This gear sits on the motor of a robot car and drives the first reduction. Measure everything from the motor's mounting face.

The shaft is 3.175 mm in diameter and ends at 15.3 mm. From 4.5 mm on it has a flat, 1.2 mm from the axis. The housing wall ends at 3.5 mm, the motor's boss, 13 mm in diameter, stands through it and ends at 4 mm, and a cover begins at 16 mm. The mating gear is acetal: module 0.8, 20° pressure angle, 60 teeth, lying from 9.5 to 14.5 mm. Its axis is 30.8 mm away, adjustable by 0.4 mm.

The motor runs at up to 15,000 rpm and stalls at 0.2 N m. Students change this gear, so it must come off with a hand tool, from the side, with the cover removed. Light grease, some dust. 100 a year.

A centre distance of 30.8 mm at module 0.8 means 77 teeth in the pair, so this gear has 17. Its pitch diameter is 13.6 mm, and stall gives 0.2 / 0.0068 = 29 N on the teeth.

I choose brass C360. It turns and hobs cleanly, runs well against acetal, and holds a small thread that is undone often.

The teeth are 6 mm wide and overlap the mating gear by 0.5 mm at each side, so small errors along the shaft cost no contact. Towards the motor follows a hub, 9.5 mm in diameter and 4.7 mm long. It is smaller than the 11.6 mm root circle, so the hob runs out over it. It ends 0.8 mm from the housing wall, but only 0.3 mm from the motor's boss, which it mustn't touch.

An M3 grub screw in the hub presses on the shaft's flat. A 3 mm long screw ends below the hub's surface. The bore is reamed 0.02 mm over the shaft.

CAD program (build123d, mm):

```python
"""Pinion. Z runs along the shaft: the motor's mounting face lies at Z = -16, and the shaft points from there to -Z."""

import math
from build123d import *

MODULE, BACKLASH = 0.8, 0.1
PINION_Z = 17
PINION_X, PINION_HUB_D, GRUB_X = (-31, -25, -20.3), 9.5, -22.7
MOTOR_SHAFT_D = 3.175


def polar(radius, angle, start=(0, 0)):
    return start[0] + radius * math.cos(math.radians(angle)), start[1] + radius * math.sin(math.radians(angle))


ADD = Mode.ADD
CUT = Mode.SUBTRACT
ACROSS = {"x": (Plane.YZ, 1), "y": (Plane.XZ, -1), "z": (Plane.XY, 1)}


def discs(points, d):
    with BuildSketch() as sketch:
        with Locations(*points):
            Circle(d / 2)
    return sketch.sketch


def path(points):
    """A closed outline of lines and arcs: (x, y, "via") is a point on an arc between its neighbours."""
    with BuildSketch() as sketch:
        with BuildLine():
            ring = [*points, points[0]]
            for k, (a, b) in enumerate(zip(ring, ring[1:])):
                if len(b) == 3:
                    ThreePointArc(a, b[:2], ring[k + 2])
                elif len(a) == 2:
                    Line(a, b)
        make_face()
    return sketch.sketch


def prism(axis, sketch, start, end, mode=ADD, frame=Location()):
    plane, way = ACROSS[axis]
    extrude(frame * plane.offset(way * start).location * sketch, end - start, dir=Plane(frame * plane.location).z_dir * way, mode=mode)


def holes(axis, points, d, start, end, frame=Location()):
    prism(axis, discs(points, d), start, end, CUT, frame)


def spin(section, mode=ADD):
    """Revolves a section in (radius, Z) about Z."""
    revolve(Plane.XZ.location * section, Axis.Z, mode=mode)


def turned(outside, inside=None, mode=ADD):
    """A round body from its outside and its bore, each a list of (diameter, Z) from the low end up."""
    inside = inside or [(0, outside[0][1]), (0, outside[-1][1])]
    spin(path([(p[0] / 2, *p[1:]) for p in (*outside, *reversed(inside))]), mode)


def flank(teeth, module, radius, backlash):
    """Half the angle, in degrees, that a 20 degree involute tooth spans at a radius."""
    pitch, pressure = module * teeth / 2, math.radians(20)
    here = math.acos(min(pitch * math.cos(pressure) / radius, 1))
    return math.degrees((math.pi * module / 2 - backlash) / (2 * pitch) + math.tan(pressure) - pressure - math.tan(here) + here)


def tip_d(teeth):
    return MODULE * (teeth + 2)


def spur_teeth(teeth):
    pitch = MODULE * teeth / 2
    root, tip = pitch - 1.25 * MODULE, pitch + MODULE
    foot = max(root, pitch * math.cos(math.radians(20)))
    points = []
    for k in range(teeth):
        at = lambda r, s: polar(r, 360 * k / teeth + s * flank(teeth, MODULE, r, BACKLASH))
        rise = lambda s: [at(root, s)] * (foot > root) + [at(foot, s), (*at(pitch, s), "via"), at(tip, s)]
        points += [*rise(-1), (*polar(tip, 360 * k / teeth), "via"), *reversed(rise(1)), (*polar(root, 360 * (k + 0.5) / teeth), "via")]
    return path(points)


def pinion_outline():
    start, step, end = PINION_X
    return [(tip_d(PINION_Z), start), (tip_d(PINION_Z), step), (PINION_HUB_D, step), (PINION_HUB_D, end - 0.3), (PINION_HUB_D - 0.6, end)], [(MOTOR_SHAFT_D + 0.02, start), (MOTOR_SHAFT_D + 0.02, end)]


outside, bore = pinion_outline()
with BuildPart() as pinion:
    prism("z", spur_teeth(PINION_Z), *PINION_X[:2])
    turned(outside[2:])
    turned(bore, mode=CUT)
    holes("x", [(0, GRUB_X)], 3, 0, PINION_HUB_D)

result = pinion.part
```
